This saddle carries the lower turret's cross slide along a 45° bed. Datum: top centre of the left guide block on the lower rail; x right, y up the slope, z off it.

- Guide blocks: x 0 and 465, y 0 and 380, 120 mm wide, each with four M12 threads on 100 × 80 mm.
- Lengthwise nut housing: x 482 to 538, y 190, top at z 0.
- Cross slide: 320 mm long, moving 210 mm up from y 25. It needs two ways, 350 mm over their outsides, centred on x 235, tops at z 285. Keepers reach 20 mm under each.
- Cross screw: axis at z 238; its supports are 150 mm wide, with soles 50 mm below the axis.
- Sheet way covers, both sides: undersides at z 50 over the lower rail, z 111 over the upper.

A 4 kN cut acts at x −308, y 760, z 490. Coolant and chips are everywhere. We build 40 a year.

The cut hangs far outside the blocks. Lifting at the tool, it loads the worst block with 4,000 × (1/4 + 540/930 + 570/760) = 6.3 kN, which goes into four M12 screws, with 15 mm of iron under each head.

A grey iron casting suits a deep body with ways on top; it is stress-relieved before milling, so that it stays straight. Two cores, 295 × 95 mm, lighten it from below and leave 38 mm under the cross screw's seat.

Each way is 80 mm wide. Its outer edge is 35 mm thick and undercut by 22 mm, which gives the keepers their hold. The ways are induction-hardened and ground, because chips get into everything that slides here.

A strip 15 mm wide and 4 mm high on the underside bears against the lower rail's blocks and squares the saddle. The screw's channel is cast 160 mm wide; the seat milled 4 mm into its floor is 150.08 mm wide, so its sides line up the supports. Sloping ledges left and right carry the way covers.

The part in FreeCAD (millimetres):

```python
"""Lower saddle. The axes run as in the brief, whose datum lies here at (175, -760, -490)."""

import math

import FreeCAD as App
import Part
from FreeCAD import Vector

LOWER_DISC_X = -65
SHEET = 2
PLAY = 0.04
STOCK = 4
LEAD_IN = 1
CHANNEL_DEPTH = 55
BLOCK_TOP = 60
SADDLE_PLATE = 28

# Z2 track
RAILS_U = (-760, -380)
FOOT_W = -550
BLOCKS_X = (175, 640)
NUT_X = 727
MIDDLE_U = sum(RAILS_U) / 2
TOP_W = FOOT_W + BLOCK_TOP

LONG_FLANGE_THICK, LONG_HOUSING_TOP = 14, 65  # ball nut 40
CROSS_HOUSING_TOP, CROSS_MOTOR_Z = 47, 145  # ball nut 32
FEED_HEIGHT = 50
NUT_HOUSING = 56
FEED_FOOT = 75
FOOT_THICK = 22
X2_BRACKET_U = -620
X2_THREAD = 332
STACK_OFFSET = 475
LOWER_X = LOWER_DISC_X + STACK_OFFSET
WAY_SPAN, WAY_THICK, WAY_STEM, WAY_HEIGHT = (95, 175), 35, 153, 60
SLIDE_HALF = 205
SCREW_CHANNEL = 80
X2_WAY_W, X2_WAY_U, LOWER_NOSE_U = -205, (-745, -192), -215
LOWER_COVER = [(-873, -456), (-280, -361)]
CHEEK_X = 198
LOWER_BODY_X = (CHEEK_X + SHEET, 570)
X2_FEED_W = X2_WAY_W - CROSS_HOUSING_TOP
X2_FLOOR_W = X2_FEED_W - FEED_HEIGHT
NX, PY, NY, PZ, NZ = Vector(-1, 0, 0), Vector(0, 1, 0), Vector(0, -1, 0), Vector(0, 0, 1), Vector(0, 0, -1)

PITCH = {4: 0.7, 5: 0.8, 6: 1, 8: 1.25, 10: 1.5, 12: 1.75, 16: 2}
CLEARANCE = {4: 4.5, 5: 5.5, 6: 6.6, 8: 9, 10: 11, 12: 13.5, 16: 17.5}
COUNTERBORE = {4: 8, 5: 10, 6: 11, 8: 15, 10: 18, 12: 20, 16: 26}


def about(middle, half):
    return middle - half, middle + half


def grown(span, by):
    return span[0] - by, span[1] + by


def on_line(a, b, x, along):
    """A place on the sheet from a to b of a section across x, looking out of its left face."""
    way = (Vector(0, *b) - Vector(0, *a)).normalize()
    return Vector(x, *a) + way * along, Vector(1, 0, 0).cross(way)


def grid(xs, ys, zs, way=PZ):
    """Places, each a point and the direction out of the work."""
    return [(Vector(x, y, z), way) for x in xs for y in ys for z in zs]


def block(x, y, z):
    """A box between the two values of each span."""
    return Part.makeBox(x[1] - x[0], y[1] - y[0], z[1] - z[0], Vector(x[0], y[0], z[0]))


def rounded_block(x, y, z, radius):
    """A box with its upright edges rounded."""
    body = block(x, y, z)
    return body.makeFillet(radius, [e for e in body.Edges if e.BoundBox.ZLength > 1])


def prism(points, way):
    return Part.Face(Part.makePolygon(points + points[:1])).extrude(way)


def prism_x(corners, x):
    """Extrudes (y, z) corners over a span of X."""
    return prism([Vector(x[0], u, w) for u, w in corners], Vector(x[1] - x[0], 0, 0))


def bore(place, d, start, end):
    point, out = place
    return Part.makeCylinder(d / 2, end - start, point + out * start, out)


def drill(d, grip, sunk, places):
    """Clearance holes, counterbored where the heads are sunk."""
    holes = []
    for place in places:
        holes += [bore(place, CLEARANCE[d], -grip, 0), bore(place, COUNTERBORE[d], 0, sunk)]
    return holes


def tapped_hole(place, d, pitch, start, end):
    """A thread from start down to end; the drill runs two pitches more."""
    point, out = place
    core, floor = d - pitch, end - 2 * pitch
    tip = Part.makeCone(core / 2, 0, 0.3 * core, point + out * floor, out * -1)
    return [bore(place, d, end, start), bore(place, core, floor, end), tip]


def tap(d, length, grip, places):
    """Tapped holes: the thread runs two pitches past the screw, and the drill two more."""
    holes = []
    for place in places:
        holes += tapped_hole(place, d, PITCH[d], 1 - grip, -length - 2 * PITCH[d])
    return holes


def under_lower_cover(u, by=SHEET):
    (u0, w0), (u1, w1) = LOWER_COVER
    return u, w0 + ((u - u0) * (w1 - w0) - by * math.hypot(u1 - u0, w1 - w0)) / (u1 - u0)


def lower_saddle_casting():
    base, top, across = TOP_W - STOCK, X2_WAY_W - WAY_HEIGHT + STOCK, grown(RAILS_U, 65)
    plate = rounded_block(grown(BLOCKS_X, 75), across, (base, TOP_W + SADDLE_PLATE), 12)
    wedge = prism_x([(across[0], base), (across[1], base), *[under_lower_cover(u, SHEET - STOCK) for u in reversed(across)]], (35, 606))

    body = prism_x([(X2_WAY_U[0], base), (across[1], base), (across[1], -322), (LOWER_NOSE_U, -322), (LOWER_NOSE_U, top), (X2_WAY_U[0], top)],
                   grown(LOWER_BODY_X, STOCK))
    body = body.makeFillet(6, [e for e in body.Edges if e.BoundBox.XLength > 1 and abs(e.CenterOfMass.z + 322) < 0.1])

    way_w = (X2_WAY_W - WAY_HEIGHT - STOCK, X2_WAY_W + STOCK)
    ways = [block((LOWER_X - WAY_SPAN[1] - STOCK, LOWER_X - WAY_SPAN[0]), X2_WAY_U, way_w),
            block((LOWER_X + WAY_SPAN[0], LOWER_X + WAY_SPAN[1] + STOCK), X2_WAY_U, way_w)]

    cores = [rounded_block((245, 540), core, (base, -340), 20) for core in ((-680, -585), (-490, -395))]
    floor = X2_FLOOR_W + STOCK
    channel = block(about(LOWER_X, SCREW_CHANNEL), X2_WAY_U, (floor, X2_WAY_W + STOCK))
    channel = channel.makeFillet(4, [e for e in channel.Edges if e.BoundBox.YLength > 1 and abs(e.CenterOfMass.z - floor) < 0.1])

    return plate.multiFuse([wedge, body, *ways]).removeSplitter().cut([*cores, channel]).removeSplitter()


def saddle_underside():
    """The face for the blocks and the nut housing; a strip is left on it that bears on the blocks of the reference rail."""
    x, w, edge = grown(BLOCKS_X, 175), (TOP_W - 3 * STOCK, TOP_W), RAILS_U[0] + 60
    distributor = (Vector(sum(BLOCKS_X) / 2, MIDDLE_U + 20, TOP_W), NZ)
    return [block(x, (edge - 160, edge), w), block(x, (edge + 15, RAILS_U[1] + 150), w), *tapped_hole(distributor, 10, 1, 0, -9)]


def way_cuts():
    """Two hardened box ways, and the channel for the ball screw between them."""
    span = grown(X2_WAY_U, 15)
    section = [(WAY_SPAN[0] - 5, -PLAY), (WAY_SPAN[1] - LEAD_IN, -PLAY), (WAY_SPAN[1], -LEAD_IN), (WAY_SPAN[1], -WAY_THICK), (WAY_STEM, -WAY_THICK), (WAY_STEM, -WAY_HEIGHT),
               (SLIDE_HALF + 3, -WAY_HEIGHT), (SLIDE_HALF + 3, 2 * STOCK), (WAY_SPAN[0] - 5, 2 * STOCK)]
    sides = [prism([Vector(LOWER_X + side * x, span[0], X2_WAY_W + z) for x, z in section], Vector(0, span[1] - span[0], 0)) for side in (-1, 1)]
    seat = block(about(LOWER_X, FEED_FOOT + PLAY), span, (X2_FLOOR_W, X2_FEED_W - 30))  # its sides align the screw's supports
    return [*sides, seat]


def saddle_screws():
    blocks = grid([x + i for x in BLOCKS_X for i in (-40, 40)], [u + i for u in RAILS_U for i in (-50, 50)], [TOP_W + 15])
    nut = grid(about(NUT_X - LONG_FLANGE_THICK - NUT_HOUSING / 2, 14), about(MIDDLE_U, 39),
               [FOOT_W - CHANNEL_DEPTH + FEED_HEIGHT + LONG_HOUSING_TOP + 14])
    return [*drill(12, 15, 220, blocks), *drill(10, 14, 220, nut)]


def lower_saddle_cuts():
    across, top = grown(RAILS_U, 180), X2_WAY_W - WAY_HEIGHT + 2 * STOCK
    ledge = [*[under_lower_cover(u) for u in across], (across[1], top), (across[0], top)]

    foot_top = X2_FLOOR_W + FOOT_THICK
    bracket = grid(about(LOWER_X, 58), (X2_BRACKET_U - 20, X2_BRACKET_U - CROSS_MOTOR_Z + 48), [foot_top])
    tail = grid(about(LOWER_X, 58), [X2_BRACKET_U + X2_THREAD + 9], [foot_top])
    lower_left = [on_line(*LOWER_COVER, x, s) for x in (55, 110) for s in (115, 500)]
    lower_right = [on_line(*LOWER_COVER, 598, s) for s in (115, 310, 500)]
    lower_apron = grid([CHEEK_X], (-680, -540, -360), [-290], NX)
    x2_cover = grid(about(LOWER_X, 124), [X2_WAY_U[1] + SHEET], [-255], PY)
    eye_bolts = [(Vector(LOWER_X - 120, X2_WAY_U[0], X2_WAY_W - 85), NY),
                 (Vector(LOWER_X + 120, LOWER_NOSE_U, X2_WAY_W - 85), PY)]

    cuts = [*saddle_underside(), *way_cuts(), prism_x(ledge, (20, LOWER_BODY_X[0])), prism_x(ledge, (LOWER_BODY_X[1], 630)), *saddle_screws(),
            *tap(12, 40, FOOT_THICK, bracket), *[bore(place, 12, -FOOT_THICK - 22, -FOOT_THICK) for place in tail],
            *tap(6, 12, SHEET, lower_left), *tap(6, 12, SHEET, lower_right), *tap(5, 10, SHEET, lower_apron), *tap(6, 12, SHEET, x2_cover)]
    for place in eye_bolts:
        cuts += tapped_hole(place, 16, 2, 0, -27)
    return cuts


result = lower_saddle_casting().cut(lower_saddle_cuts()).removeSplitter()
Part.show(result)
```
